- Houses one lithium battery pack of a cargo drone, and slides with it into the aircraft.
- Pack: 52 × 71 × 334 mm, 2.5 kg. It needs foam on all sides, room to swell, and 78 mm at one end for fuse, socket and wiring.
- It hangs from a rail. Datum: the rail's two ledges, which leave a gap of 28.8 mm between them. Above them is a space 36.8 mm wide and 2.4 mm high. The ledges are 1.4 mm thick.
- The rail is 296 mm long, between the inner faces of two 3 mm rack plates. At the rear a guide reaches 58 mm past its plate; its ledges lie at the same height and are up to 3.2 mm thick. The case ends flush with the guide and stands out as far at the front: 418 mm in all.
- Neighbouring cassettes hang at 74 mm pitch. There is 120 mm of room below the ledges.
- Flat covers close both ends, with 2.9 mm tapping screws on a 55 × 84 mm pattern.
- Hard landings at 2 g; the material must be flame-retardant.
- 600 a year, ten per aircraft.

Everything this case needs, apart from its end covers, runs along its length, so one extruded profile can provide it all. At 600 pieces of 418 mm, 250 m a year, a plastic die is reasonable. PC-ABS V0 is flame-retardant and tough. The lengths are only sawn.

The outside is 65 × 94 mm, which leaves 9 mm between neighbours. Side walls are 1 mm thick; floor and roof are 1.2 mm, since they carry the pack. Inside, 63 × 91.6 mm leaves 5.5 mm beside the pack and about 10 mm above and below for foam.

Two outward-turned lips on the roof, 36 mm over all and 2 mm thick, ride on the rail's ledges with 0.4 mm of play.

Each corner has a screw port with a 2.3 mm pilot hole, standing on a 1.5 mm web. Solid corners would add weight to every one of the ten cases.

The model, in CadQuery:

```python
"""Cassette case. The origin lies mid-width on the roof's outer face, 4 mm below the tops of the rail's ledges; y points up, and z runs along the case from one end."""

from math import sqrt
import cadquery as cq

PLATE_T = 3
LEG_Y = 125
BLOCK = 46
CASE_W, CASE_H, CASE_CORNER = 65, 94, 3
CASE_WALL, CASE_FLOOR, CASE_WEB = 1, 1.2, 1.5  # floor and roof carry the pack
CASE_SCREWS, CASE_BOSS, CASE_PILOT = (55, 84), 2.9, 2.3
LIP_X = 12
LIP_OUT = 18
LIP_Z = 4
LIP_T = 2
GUIDE_L = 58
RACK_Y = LEG_Y + BLOCK / 2  # inner faces of the rack plates
CASE_L = 2 * (RACK_Y + PLATE_T + GUIDE_L)
BOTH = (-1, 1)


def corners(width, height):
    return [(i * width / 2, j * height / 2) for i in BOTH for j in BOTH]


CASE_MID = (0, -CASE_H / 2, 0)

room = (
    cq.Workplane("XY", origin=CASE_MID)
    .rect(CASE_W - 2 * CASE_WALL, CASE_H - 2 * CASE_FLOOR)
    .extrude(CASE_L)
    .edges("|Z")
    .fillet(CASE_CORNER - CASE_WALL)
)
bosses = cq.Workplane("XY", origin=CASE_MID).pushPoints(corners(*CASE_SCREWS)).circle(CASE_BOSS).extrude(CASE_L)
room = room.cut(bosses)
for x, y in corners(CASE_W, CASE_H):  # each screw port stands on a web from its corner
    web = (
        cq.Workplane("XY", origin=CASE_MID)
        .transformed(offset=(x, y, 0), rotate=(0, 0, 45 if x * y > 0 else -45))
        .rect(sqrt(2) * (CASE_W - CASE_SCREWS[0]), CASE_WEB)
        .extrude(CASE_L)
    )
    room = room.cut(web)

pilots = cq.Workplane("XY", origin=CASE_MID).pushPoints(corners(*CASE_SCREWS)).circle(CASE_PILOT / 2).extrude(CASE_L)

lip = (
    cq.Workplane("XY")
    .polyline([(LIP_X, 0), (LIP_X + LIP_T, 0), (LIP_X + LIP_T, LIP_Z), (LIP_OUT, LIP_Z), (LIP_OUT, LIP_Z + LIP_T), (LIP_X, LIP_Z + LIP_T)])
    .close()
    .extrude(CASE_L)
)

result = (
    cq.Workplane("XY", origin=CASE_MID)
    .rect(CASE_W, CASE_H)
    .extrude(CASE_L)
    .edges("|Z")
    .fillet(CASE_CORNER)
    .cut(room)
    .cut(pilots)
    .union(lip)
    .union(lip.mirror("YZ"))
)
```
